- Shrouds a drone's control pushrod where it leaves the servo cover, just ahead of the moving surface.
- Datum: the surface's hinge line, at the pushrod's horn. y aft, z up for the four boots under the wing. The four on the tail fins sit on the upper faces, so there the same frame is turned over and z points down.
- The cover's blister ends at y -18 with an oval rim 22 mm wide, its lowest point at z -21, wall 1 mm. The boot is fixed to that rim.
- The pushrod, 1.5 mm wire, runs fore and aft between z -11 and z -16, 4.15 mm to one side of the horn.
- The horn's round end swings forward to y -4.8.
- Cover and boot come off together, toward -z (downward from the wing), while the pushrod stays in place.
- Load: only airflow at 28 m/s. Rain and dust.
- Eight per aircraft, 480 a year.

Since the cover drops away past a pushrod that stays, the boot can't be a closed tube. It is a scoop: closed below and at the sides, open above z -8.6, so the rod leaves through the top.

The front edge repeats the blister's oval and is glued to it end to end. From there the boot narrows from 22 to 17 mm over its 12 mm length, which closes about a quarter of the opening round the rod, from 185 to 138 mm². It ends at y -6, and the horn, which comes forward to y -4.8, passes 1.2 mm behind it.

The rod sets the width of the aft end, because it runs 4.15 mm off centre. An end 15 mm wide would close a third of the opening, but at its lowest, z -16, the rod would clear the wall by only 0.2 mm, less than the ±0.3 mm of the print, and a control rod mustn't rub. At 17 mm the rod has 0.9 mm.

With no load but air, a wall of about 1 mm is enough. I print it in PA12. The oval taper needs no tool, many fit in one build, and the nylon stands weather and takes the glue.

The model, in CadQuery:

```python
"""Link boot."""

import math
import cadquery as cq

BLISTER_ROWS = [(-64, 2, -9, -3), (-60, 6, -14, 2), (-52, 10, -19, 7), (-42, 11.5, -21, 9), (-18, 11, -21, 9)]
BOOT_END = -6
BOOT_TOP = -8.6


def polar(r, degrees, about=(0, 0)):
    return about[0] + r * math.cos(math.radians(degrees)), about[1] + r * math.sin(math.radians(degrees))


def oval(y, half, bottom, top, fullness=2.5):
    """A section across y: fullness 2 is an ellipse, more is squarer."""
    points = []
    for k in range(24):
        c, s = polar(1, 15 * k - 90)
        r = (abs(c) ** fullness + abs(s) ** fullness) ** (-1 / fullness)
        points.append(cq.Vector(half * r * c, y, (top + bottom) / 2 + (top - bottom) / 2 * r * s))
    return cq.Wire.assembleEdges([cq.Edge.makeSpline(points, periodic=True, parameters=list(range(25)))])


y, half, bottom, top = BLISTER_ROWS[-1]
outside = cq.Solid.makeLoft([oval(y + 0.05, half, bottom, top), oval(BOOT_END, half - 2.5, bottom + 0.3, top)])  # its aft end clears the pushrod, which runs off centre
inside = cq.Solid.makeLoft([oval(y, half - 1, bottom + 1, top - 1), oval(BOOT_END + 0.1, half - 3.4, bottom + 1.2, top - 1)])
above = cq.Workplane("XY", origin=(0, -12, BOOT_TOP)).box(40, 40, 30, centered=(True, True, False))

result = cq.Workplane(obj=outside).cut(cq.Workplane(obj=inside)).cut(above)
```
